- Supports one end of two rollers that guide a 200 mm square steel tower, one on its front face and one on its rear face.
- Datum: the tower's axis. The rollers are 100 mm in diameter, with their centres 150.2 mm in front of and behind it.
- Each roller turns on an adjustable pin. Its end journal is 32 mm in diameter and lies 2 mm below the roller's centre. The pin is inserted through this part.
- This part's inner face is 120 mm to one side of the axis; a matching support for the pins' other ends stands opposite.
- The frame has two plates across the tower, at 120 to 130 mm in front and behind. Openings may be cut in them.
- Load: 12 kN on a roller, on a rough road with the saw lying flat. Half of it comes here.
- Abrasive slurry; 12 a year.

Both rollers push straight away from the tower, one forward and one back. A single flat bar running through both frame plates takes those pushes along its length, with no bending, and is welded to the plates where it passes them.

I laser-cut it from 10 mm S355, 364 × 96 mm, with 25 mm corners. At a pin hole, 64 mm of width remains: 6 kN / 640 mm² is 9 MPa. Past each hole there are 16 mm of metal. Stiffness and weld length matter more here than strength.

The 32 mm holes lie 150.2 mm each side of the middle and 2 mm below the centre line. From there, turning the pins moves the rollers in or out equally.

Welding would shift the holes, and a skewed roller runs on one edge. They are therefore drilled and honed after welding, in line with those in the support opposite.

The model, in build123d:

```python
"""Roller ear. x runs from front to rear and y up; the origin is the bar's middle, level with the rollers' centres and 125 mm to the side of the tower's axis."""

from build123d import *

PLATE = 10
ECCENTRIC = 2
HEAD_JOURNAL = 32
TUBE = 200
ROLLER_D = 100
ROLLER_PLAY = 0.2
EAR_H = 96
ROLLER_AT = (TUBE + ROLLER_D) / 2 + ROLLER_PLAY


def pierce(diameter, points):
    """Round holes in the open sketch."""
    with Locations(*points):
        Circle(diameter / 2, mode=Mode.SUBTRACT)


EAR_HOLES = [(s * ROLLER_AT, -ECCENTRIC) for s in (1, -1)]
journal = HEAD_JOURNAL

with BuildPart() as ear:
    with BuildSketch():
        RectangleRounded(2 * ROLLER_AT + 64, EAR_H, 25)
        pierce(journal, EAR_HOLES)
    extrude(amount=PLATE / 2, both=True)

result = ear.part
```
